Job: the driven roller at the front of a walker-powered treadmill. The belt, 340 mm wide, turns it, and it turns a flywheel at each end.

Take the roller's axis and mid-length as datum. Each flywheel has a spigot of 52.45 mm diameter (js7), 18 mm long, that is pressed into your part; the faces they seat against are 410 mm apart. This fit is the only drive and must pass 3 N m. Bearings sit in the flywheels, 440 mm apart between centres. A fixed axle of 14 mm runs through the middle.

The walking board starts 42 mm behind the axis, and its face lies 25.5 mm above it. The belt must not come off lower than the board. Belt pull on the roller: 600 N. Indoor, dusty, 20,000 a year.

A plain steel tube does this job: S235, 55 mm across, 410 long, with a wall of 1.5 mm. The diameter leaves metal round the spigots and brings the belt off 2 mm above the board. Bending is no issue: 600 N of belt pull gives about 40 N m and 12 MPa.

The ends decide the rest. Each is bored to 52.4 mm, JS7, for 20 mm, so that the 18 mm spigot never bottoms. With both parts at IT7 the fit is 0.02 to 0.08 mm tight. At the loosest, the 1.3 mm wall presses with about 4 MPa, and with friction of 0.12 that still passes some 30 N m, ten times the need. At the tightest the wall reaches its yield point and stretches slightly; it keeps its grip.

The tube is sawn, bored at both ends and zinc plated.

The part in CadQuery (millimetres):

```python
"""Front roller."""

import cadquery as cq

WALL = 1.5
FRONT_D = 55
FRONT_END = 205
SPIGOT_L, FRONT_BORE = 18, 52.4


def roller(d, end, bore, deep):
    """A tube that is bored at each end for a hub."""
    return (
        cq.Workplane("XY", origin=(0, 0, -end))
        .circle(d / 2)
        .circle(d / 2 - WALL)
        .extrude(2 * end)
        .faces(">Z")
        .workplane(origin=(0, 0, 0))
        .hole(bore, deep)
        .faces("<Z")
        .workplane(origin=(0, 0, 0))
        .hole(bore, deep)
    )


FRONT_ROLLER = (FRONT_D, FRONT_END, FRONT_BORE, SPIGOT_L + 2)

result = roller(*FRONT_ROLLER)
```
